A bundle of cables and an air line, Ø25.2 mm together, has to cross the gear room in a robot's elbow without touching the semi-fluid grease inside. Measured from the rear face of the motor plate, the plate is 12 mm thick and the bulkhead opposite lies between 75 and 92 mm; each has a Ø30.2 mm hole on the bundle's line. A motor's flange and a connector block sit flat on the plate's rear face and reach over its hole, so nothing may stand out there. A gear of 24 mm tip radius turns on an axis 44 mm from that line, and the casting's side wall is 17 mm from it. The passage stands still and carries no load. It must stay tight at both ends for the arm's life. 100 robots a year take one each.

This is a plain sleeve, so I saw it from drawn 6063-T6 tube. Nothing has to be machined.

Tube of Ø30 with a 1.5 mm wall fits the two Ø30.2 holes with 0.1 mm all round, a gap that retaining compound fills and seals in the bulkhead. Sealant closes the end in the motor plate, so the plate can still come off. The Ø27 bore leaves 0.9 mm round the bundle, enough to pull it through.

The length is 92 mm, flush with the outer faces of plate and bulkhead, so each joint uses the full depth of its hole. A sawn length varies by a few tenths, and a tube that stood out of the plate would hold the motor off its seat. So I glue it in to stand 11 to 11.5 mm out of the casting's rear face, on which the plate sits, which keeps it below the face of even a plate milled 0.2 mm thin, and leave the error at the bulkhead's outer face, where it does no harm.

At 15 mm radius the tube clears the gear's teeth by about 5 mm and the side wall by 2 mm. Tumbling rounds the sawn ends, where the cables would otherwise rub.

CAD program (CadQuery, mm):

```python
"""Loom conduit. z = 0 is its end at the bulkhead's outer face, z = 92 its end at the motor plate's rear face."""

import cadquery as cq

ELBOW_REAR = -80
BULKHEAD = (-14, 0)  # from its outer face, negative toward the motor plate; 14 thick where it is milled, 17 round the tube
MOTOR_PLATE_T = 12
CONDUIT, CONDUIT_WALL, CONDUIT_LENGTH = 30, 1.5, BULKHEAD[1] - ELBOW_REAR + MOTOR_PLATE_T  # takes the loom through the gear room's grease

result = (
    cq.Workplane("XY")
    .circle(CONDUIT / 2)
    .circle(CONDUIT / 2 - CONDUIT_WALL)
    .extrude(CONDUIT_LENGTH)
)
```
